Our display figure stands on five levelling feet, and each needs a piece that joins it to the end of a base tube. The tube is 40 × 40 × 2 mm, 36 mm wide inside with 2 mm inner corners, and its inside floor lies 18 mm above the ground. Take the middle of the tube's mouth as datum. The foot's axis is 48 mm straight out from it. The foot has an M10 stud, 30 mm long, rising from a base whose top is 14 mm above the ground, and it must adjust and lock.

Some venues also bolt the figure down, so an M8 floor anchor has to fit between tube and foot. Worst load on one foot is 1,100 N upward: half the tipping figure plus an adult on the base. Indoors. We need 200 a year.

The foot pushes up 48 mm from the tube, so the piece is a short cantilever: 1,100 N × 48 mm = 53 N m at the mouth. A flat plate does this without any bending or machining beyond a thread. I laser-cut it from 8 mm S355, 31 mm wide. At the mouth that gives 160 MPa, less than half of yield.

It reaches 30 mm into the tube and lies on the tube's floor. The 31 mm width leaves 2.5 mm on each side, which clears the inner corners and gives the weld room. The outer end is rounded about the foot's axis.

The M10 thread is tapped straight into the plate, 8 mm deep, and a nut on top locks the stud. A 9 mm hole for the anchor sits 20 mm out, where its bolt head clears both the tube and the locking nut. The lug can't take a fully tightened anchor, though: it stands 18 mm clear of the floor, with the foot 28 mm from the bolt, so a pull of 3 kN brings the 22 mm of plate beside the hole to yield, and an M8 bolt at 20 N m pulls about 12.5 kN. So I chose a knock-in anchor, which grips without torque, and its bolt is tightened to 2 N m at most, with threadlocker; that is about 1.3 kN and 150 MPa. The fitting instructions must give that limit. An M8 knock-in anchor is 10 mm across and won't pass the hole, so it is set in the floor before the figure stands over it. Every lug gets that hole, so there is one part for all five places.

The model, in build123d:

```python
"""Lug. x runs straight out from the tube's mouth; z = 0 is the plate's underside, on the tube's floor, 18 mm below the middle of the mouth."""

import cmath
import math
from build123d import *

THICK_PLATE = 8
LUG_REACH = 48
LUG_LAP = 30
LUG_WIDTH = 31
ANCHOR_AT = 20
ANCHOR_HOLE = 9  # for the anchor's M8 bolt, tightened to 2 N m at most
MOTOR_BOX_L = 58  # gearbox length
MOTOR_END = 18  # from the shaft to the gearbox's far end
MOTOR_BOSS = 13  # diameter of the bush round the shaft
MOTOR_HX = 48  # fixing holes, along the gearbox
MOTOR_HY = 30  # fixing holes, across
SWITCH_PITCH = 9.5  # between the mounting holes
LEVELLER_M = 10  # thread diameter, M
MOTOR_SCREWS = [(MOTOR_END - MOTOR_BOX_L / 2 + x * MOTOR_HX / 2, y * MOTOR_HY / 2) for x in (-1, 1) for y in (-1, 1)]
MOTOR_HOLE, MOTOR_SCREW_HOLE, MOTOR_SCREW_HEAD = MOTOR_BOSS + 1, 5, 9


def belt(*circles):
    """An outline that runs anticlockwise round circles (x, y, radius); a negative radius is a hollow corner, 0 a sharp one."""
    runs = []
    for (ax, ay, ar), (bx, by, br) in zip(circles, circles[1:] + circles[:1]):
        span = complex(bx - ax, by - ay)
        out = cmath.rect(1, cmath.phase(span) - math.acos((ar - br) / abs(span)))
        runs.append(Edge.make_line((ax + ar * out.real, ay + ar * out.imag), (bx + br * out.real, by + br * out.imag)))
    arcs = [Edge.make_tangent_arc(a @ 1, a % 1, b @ 0) for a, b in zip(runs, runs[1:] + runs[:1]) if (a @ 1 - b @ 0).length > 1e-6]
    return Face(Wire(runs + arcs))


def plate(outline, thickness, holes=(), windows=(), drive=None):
    """A laser-cut plate on z = 0. Holes: x, y, diameter. drive: a gearmotor and its switch, on other plates; the lug carries none."""
    with BuildPart() as blank:
        with BuildSketch():
            add(outline)
            for window in windows:
                add(window, mode=Mode.SUBTRACT)
            for x, y, diameter in holes:
                with Locations((x, y)):
                    Circle(diameter / 2, mode=Mode.SUBTRACT)
        extrude(amount=thickness)
        if drive:
            with Locations(drive.motor_on_face * Pos(0, 0, thickness)):
                Hole(MOTOR_HOLE / 2)
                with Locations(*MOTOR_SCREWS):
                    CounterSinkHole(MOTOR_SCREW_HOLE / 2, MOTOR_SCREW_HEAD / 2, counter_sink_angle=90)
            with Locations(*((x, y, thickness) for x, y, _ in switch_holes(drive))):
                Hole(1)  # tapped M2
    return blank.part


def spot(place, x, y, size):
    at = (place * Pos(x, y)).position
    return at.X, at.Y, size


def switch_holes(d):
    return [spot(d.switch_on_face, x * SWITCH_PITCH / 2, 0, 2) for x in (-1, 1)]


outline = belt((-LUG_LAP, LUG_WIDTH / 2, 0), (-LUG_LAP, -LUG_WIDTH / 2, 0), (LUG_REACH, 0, LUG_WIDTH / 2))

result = plate(outline, THICK_PLATE, [(ANCHOR_AT, 0, ANCHOR_HOLE), (LUG_REACH, 0, LEVELLER_M)])  # tapped M10
```
